An open well in the nose of a tracked machine holds the blade's linkage. This part closes one side of the well against the dry hull.

Datum: the inside corner where the well's rear wall meets the hull floor; y forward, z up.

- The floor is flat to y 67.6, then rises at 12.3° to y 224, z 34.2. Its inside bends have a 5 mm radius.
- The nose plate's inner face stands at y 224.
- The well's roof lies between the two sides, from z 258 to 262. The hull's top sheet begins at z 287.5.
- The linkage needs the well's full 212 mm width. Outboard, a gearbox leaves 24.5 mm from the edge of the well, but only 5.5 mm while it is lowered into the hull.
- Joints must be watertight against mud and hosing.
- It ties the rear wall to the nose. With the machine's full 2.4 kN push at one end of the blade, it carries about 7.3 kN along y.
- 100 a year.

The cheek has to seal and to pull, and both suit a flat plate welded all round. It is laser-cut from 4 mm S235, like any sheet part of a welded steel hull.

The outline follows the floor, the rising nose and the front plate. The two lower corners have a 5 mm radius, so that the plate beds into the floor's bends without a gap to fill.

At the rear wall the section is 267 × 4 = 1,068 mm². The 7.3 kN makes about 7 MPa there, so strength doesn't set the thickness. The gearbox sets an upper limit: 4 mm plate leaves it 1.5 mm as it is lowered past.

The top edge ends at z 267, which is 5 mm above the roof. That step gives the roof a corner for a fillet weld along its whole length. The plate has no holes, so nothing but the welds needs sealing.

The model, in build123d:

```python
"""Well cheek, drawn flat: x is the brief's y, y is its z, and the thickness runs along z. The brief's datum lies at x 712, y 134."""

import math
from build123d import *

DECK_L = 940
DECK_Z = 430
BELLY_Z = 130
SLOPE, SLOPE_L = 37, 270
COVER_T = 3
WALL, WALL_BEND_R = 4, 5
NOSE_Y, NOSE_RISE = 780, 35
GASKET_GAP = 1.5
WELL_Y = 712
WELL_TOP = 401
SKIN = COVER_T + GASKET_GAP
FRAME_Z, FLOOR_Z = DECK_Z - SKIN, BELLY_Z + WALL
TAIL_Y = -SLOPE_L * math.cos(math.radians(SLOPE))


def beside(points, distance):
    """The line that runs at a distance to the left of a line through points."""
    points = [Vector(p) for p in points]
    lefts = [Vector(0, 0, 1).cross(b - a).normalized() for a, b in zip(points, points[1:])]
    pairs = zip([lefts[0], *lefts], [*lefts, lefts[-1]])
    return [p + (a + b) * (distance / (1 + a.dot(b))) for p, (a, b) in zip(points, pairs)]


def corner(sketch, point):
    return sketch.vertices().sort_by_distance(tuple(Vector(point)))[0]


PAN_LINE = [(TAIL_Y + SKIN, BELLY_Z), (NOSE_Y, BELLY_Z), (DECK_L, BELLY_Z + NOSE_RISE), (DECK_L, FRAME_Z)]

_, knee, chin, brow = beside(PAN_LINE, WALL)
with BuildPart() as cheek:
    with BuildSketch() as outline:
        Polygon((WELL_Y, FLOOR_Z), knee, chin, (brow.X, WELL_TOP), (WELL_Y, WELL_TOP), align=None)
        fillet([corner(outline, p) for p in (knee, chin)], WALL_BEND_R)
    extrude(amount=WALL)

result = cheek.part
```
